Design the side wall that carries one edge of ten 300 mm wafers (0.775 mm thick, 128 g) in an open cassette; 300 are needed a year. From the lower front corner of its outer face, x runs rearward, y inward and z up: seated wafers have their axis at x 154, y 160 and undersides at z 27 to 117 in 10 mm steps, within 0.05 mm, and they enter from the front up to 3 mm off mid-slot and may shift sideways. Plates close it at z 0 and 141, with places for M4 screws at x 20, 90, 160 and 230 and for 3 mm dowels at x 55 and 195, all at y 10, while a handle with two M6 screws at x 120, z 13 and 133 pulls up with 200 N, 50 mm outside the wall. Oven air at 120 °C must pass through to each wafer, and a robot blade needs everything beyond y 50 free.

Ten shelves at one pitch call for cutting them all in one set-up, so I mill the wall from 7075-T6, then polish and hard anodise it. It measures 250 x 20 x 141 mm.

Each groove is 6 mm high and 13 mm deep. The 4 mm ribs reach 10 mm under a centred wafer, and the root lies 3 mm outside its rim. R2 roots keep the ledge flat to 1 mm outside the rim.

At the front, the ribs are bevelled 8 mm and each mouth opens to 8 mm. That accepts a wafer 3.6 mm off centre, where the plain groove would accept 2.6 mm.

Two vents per groove, 80 mm between end centres, pass the air. Shallow scallops blunt their inner end edges, which the rim passes. A wafer pushed hard sideways can enter a vent, so it must be carried in.

The handle threads lie in solid bands, 27 mm high below the grooves and 18 mm above. The same bands take the blind M4 threads, drilled 9.5 mm deep, and the dowel seats.

CAD program (build123d, mm):

```python
"""Right wall. Origin: lower front corner of the outer face. The ribs point to +y."""

from build123d import *

WIDTH = 320
HEIGHT = 153
EASE = 0.5          # chamfer round the vents in the outer face
CORNER = 1          # chamfer down the outer front corner
SLOTS, PITCH, SLOT_H = 10, 10, 6
FIRST_LEDGE = 33
TIP_SPAN, ROOT_SPAN = 280, 306
PLATE_T = 6
WALL_L = 250
WALL_T = (WIDTH - TIP_SPAN) / 2
WALL_H = HEIGHT - 2 * PLATE_T
GROOVE_DEPTH = (ROOT_SPAN - TIP_SPAN) / 2
ROOT_R = 2              # the rounded roots leave the ledges flat over 302, and centre the wafer
BEVEL, MOUTH = 8, 1     # lead-ins: across the ribs, and round each groove
RAMP = 6                # behind the bevel the mouth narrows to the groove over this length
MOUTH_H, RUN_OUT = SLOT_H + 2 * MOUTH, 3
FLANK = [(-RUN_OUT, MOUTH_H / 2), (BEVEL, MOUTH_H / 2), (BEVEL + RAMP, SLOT_H / 2), (WALL_L + RUN_OUT, SLOT_H / 2)]
WALL_R = 3
VENT_L, VENT_XS = 80, (60, 180)
SCALLOP_D, SCALLOP = 5, 0.8         # blunts the inner edge of each vent end, which the rim passes
SCALLOP_XS = [x + end * ((VENT_L + SLOT_H - SCALLOP_D) / 2 + SCALLOP) for x in VENT_XS for end in (-1, 1)]
SLOT_ZS = [FIRST_LEDGE - PLATE_T + SLOT_H / 2 + i * PITCH for i in range(SLOTS)]
HANDLE_SCREWS = 120
SIDE_HANDLE_X, SIDE_HANDLE_Z = sum(VENT_XS) / 2, 79
FEET = (-HANDLE_SCREWS / 2, HANDLE_SCREWS / 2)
WALL_FEET = [(SIDE_HANDLE_X, SIDE_HANDLE_Z - PLATE_T + foot) for foot in FEET]
M6 = 6
M4 = 4
M4_CORE = 3.3
THREAD_DEPTH, CORE_DEPTH = 7.5, 9.5
WALL_SCREWS = [(x, WALL_T / 2) for x in (20, 90, 160, 230)]
DOWEL_PILOT = 2.8
DOWEL_PRESS = 2.98
REAM_DEPTH, PILOT_DEPTH = 6, 7
WALL_DOWELS = [(x, WALL_T / 2) for x in (55, 195)]


def end_holes(screws, dowels):
    """The blind M4 threads and dowel seats in the wall's lower and upper edges."""
    with BuildPart() as holes:
        for z, align in ((0, Align.MIN), (WALL_H, Align.MAX)):
            inward = (Align.CENTER, Align.CENTER, align)
            with Locations(*[(x, y, z) for x, y in screws]):
                Cylinder(M4 / 2, THREAD_DEPTH, align=inward)
                Cylinder(M4_CORE / 2, CORE_DEPTH, align=inward)
            with Locations(*[(x, y, z) for x, y in dowels]):
                Cylinder(DOWEL_PRESS / 2, REAM_DEPTH, align=inward)
                Cylinder(DOWEL_PILOT / 2, PILOT_DEPTH, align=inward)
    return holes.part


def groove():
    """The room of one wall groove, open at both ends and flared at the mouth. Origin: front end of its root."""
    start, end = -RUN_OUT, WALL_L + RUN_OUT
    with BuildPart() as room:
        with BuildSketch(Plane.XZ):
            Polygon(*[(x, -z) for x, z in FLANK], *FLANK[::-1], align=None)
        extrude(amount=GROOVE_DEPTH, both=True)
        with BuildSketch():
            Polygon((start, start - MOUTH), (MOUTH, 0), (end, 0), (end, GROOVE_DEPTH), (start, GROOVE_DEPTH), align=None)
        extrude(amount=PITCH, both=True, mode=Mode.INTERSECT)
        root = room.edges().filter_by_position(Axis.Y, -WALL_T, MOUTH)
        fillet(root - root.filter_by(Plane.YZ), ROOT_R)
    return room.part


def scallop():
    with BuildPart() as room:
        Cylinder(SCALLOP_D / 2, SLOT_H, rotation=(-90, 0, 0), align=(Align.CENTER, Align.CENTER, Align.MIN))
        fillet(room.edges().sort_by(Axis.Y)[0], ROOT_R)
    return room.part


root = WALL_T - GROOVE_DEPTH
with BuildPart() as wall:
    with BuildSketch() as section:
        Rectangle(WALL_L, WALL_T, align=Align.MIN)
        chamfer(section.vertices().sort_by_distance((0, WALL_T))[0], BEVEL)
        chamfer(section.vertices().sort_by_distance((0, 0))[0], CORNER)
        fillet(section.vertices().sort_by_distance((WALL_L, 0))[0], WALL_R)
    extrude(amount=WALL_H)
    with Locations(*[(0, root, z) for z in SLOT_ZS]):
        add(groove(), mode=Mode.SUBTRACT)
    # Two banks of vents through the groove roots
    with BuildSketch(Plane.XZ):
        with Locations(*[(x, z) for x in VENT_XS for z in SLOT_ZS]):
            SlotCenterToCenter(VENT_L, SLOT_H)
    extrude(amount=-WALL_T, mode=Mode.SUBTRACT)
    chamfer(wall.faces().sort_by(Axis.Y)[0].inner_wires().edges(), EASE)
    with Locations(*[(x, root - SCALLOP, z) for x in SCALLOP_XS for z in SLOT_ZS]):
        add(scallop(), mode=Mode.SUBTRACT)
    # Holes for the handle and the plates
    with Locations(Plane.XZ), Locations(*WALL_FEET):
        Hole(M6 / 2)
    add(end_holes(WALL_SCREWS, WALL_DOWELS), mode=Mode.SUBTRACT)

result = wall.part
```
